In a linear module each end of a 50 mm toothed belt lies on a toothed jaw, 50.8 mm wide, that slopes down 7 degrees from a knee toward the carriage's neck; this part holds the belt there and draws it tight. From the knee, at the belt's toothed face: the belt's back is 1.5 mm up, the neck's end 83 mm in, with two M5 threads 14 mm apart at height 6.5, reached from the knee's side. The jaw's two wings lie beside the belt, from 21.1 to 31.5 mm off the middle, top at −13.5 and 3.5 thick, and end 22 mm in. The beam leaves 65 mm of width up to 2.1, less a 3.5 mm bevel in each upper corner, a 27 mm slot above, then a carriage channel 25 wide with its roof at 15.5. The belt pulls with 1.4 kN, 2.8 at peak; the setting must lock; 1,200 a year.

The part is a saddle over the belt with a lug on its back, milled from 6061-T6 bar.

The saddle is 63 mm wide and 65 long, enough for thirteen belt teeth. Its channel follows the 7 degree slope, so the roof over the belt grows from 1.6 mm at the mouth to 9.6 at the tail. Its legs seat on the jaw's wings with eight M3 screws, and metal meets metal with the belt squeezed by 0.1 mm.

Two toes reach down past the wings' ends and take the jaw's pull: 2,830 / (2 × 6 × 3.5) = 67 MPa, well within 6061-T6.

The lug, 24 mm wide, rises through the slot and holds the two M5 screws. They pull about 6 mm above the belt, which tips the mouth upward, so the lug ends 0.1 mm under the channel's roof and is held down by it. An M6 set screw between them presses on the neck and locks the setting.

The part in CadQuery (millimetres):

```python
"""Belt clamp. Presses the belt's whole width into the jaw, and has its origin at the jaw's knee, on the belt's toothed face, with the neck toward -x; its lug rises through the beam's slot and takes the tension screws."""

import math
import cadquery as cq

TAP_DRILL = {3: 2.5, 4: 3.3, 5: 4.2, 6: 5.0}
CLEARANCE = {3: 3.4, 4: 4.5, 5: 5.5, 6: 6.4}
CHIP_ROOM = 2.5  # a blind hole is drilled this much deeper than its thread
LEAD_IN = 0.5  # chamfer round the lug's top
PITCH = 5
TEETH = 40
LEAD = PITCH * TEETH
PITCH_R = LEAD / (2 * math.pi)
PULLEY_R = PITCH_R - 0.61  # over the teeth of the belt's pulley, where the belt's toothed face runs
BELT_BACK = 1.5
AXIS_Z = 45.3
BELT_LAND_Z = AXIS_Z + PULLEY_R
LIP_Z = 78.6
BAY_CORNER = 3.5
ROOF_Z = 92
SLIDER_TOP_Z = 63
NECK_W = 24
RAMP = 7
GRIP_TEETH = 16
GRIP_L = GRIP_TEETH * PITCH
TAIL_X = -GRIP_L * math.cos(math.radians(RAMP))  # from the knee, like the other places on jaw and clamp
JAW_W = 50.8
WING_X = -22
WING_T = 3.5
CLAMP_L, CLAMP_W, CLAMP_GAP, CLAMP_SQUEEZE = 65, 63, JAW_W + 0.2, 0.1  # its legs seat on the wings, beside the belt
MOUTH_X = TAIL_X + CLAMP_L
CLAMP_TOP_Z, LUG_TOP_Z = LIP_Z - 0.8, ROOF_Z - 0.1  # the lug slides under the carriage's roof, which holds the clamp down
CLAMP_SCREWS, CLAMP_THREAD = [(WING_X - 6 - 15 * k, s * 28.5) for s in (-1, 1) for k in range(4)[::s]], 7.5
TENSION_Y = 7
TENSION_Z = 83
TENSION_HOLE = 5.8
LOCK_THREAD = 21


def tapped(body, plane, points, m, depth):
    """Blind threaded holes that run along the plane's normal."""
    for d, deep in ((m, depth), (TAP_DRILL[m], depth + CHIP_ROOM)):
        body = body.copyWorkplane(plane).pushPoints(points).circle(d / 2).cutBlind(deep)
    return body


base, top, lug, screws = (z - BELT_LAND_Z for z in (SLIDER_TOP_Z, CLAMP_TOP_Z, LUG_TOP_Z, TENSION_Z))

clamp = (
    cq.Workplane("XZ")
    .polyline([
        (TAIL_X, base),
        (WING_X, base),
        (WING_X, base - WING_T),
        (MOUTH_X, base - WING_T),
        (MOUTH_X, top),
        (TAIL_X, top),
    ])
    .close()
    .extrude(CLAMP_W / 2, both=True)
    .edges("|X").edges(">Z").chamfer(BAY_CORNER)
)

clamp = clamp.union(
    cq.Workplane("XY", origin=((TAIL_X + MOUTH_X) / 2, 0, top))
    .rect(CLAMP_L, NECK_W)
    .extrude(lug - top)
    .faces(">Z").edges().chamfer(LEAD_IN)
)

clamp = clamp.cut(
    cq.Workplane("XY", origin=(-(GRIP_L + PITCH) / 2, 0, BELT_BACK - CLAMP_SQUEEZE))
    .rect(GRIP_L + PITCH, CLAMP_GAP)
    .extrude(base - top - 2 * WING_T)
    .rotate((0, 0, 0), (0, 1, 0), -RAMP)
)

clamp = tapped(clamp, cq.Workplane("XY", origin=(0, 0, base)), CLAMP_SCREWS, 3, CLAMP_THREAD)

mouth = cq.Workplane("YZ", origin=(MOUTH_X, 0, screws))
clamp = (
    clamp.copyWorkplane(mouth)
    .pushPoints([(s * TENSION_Y, 0) for s in (-1, 1)])
    .hole(TENSION_HOLE)
    .copyWorkplane(mouth)
    .pushPoints([(0, 0)])
    .cboreHole(6, CLEARANCE[6], CLAMP_L - LOCK_THREAD)
)

result = clamp
```
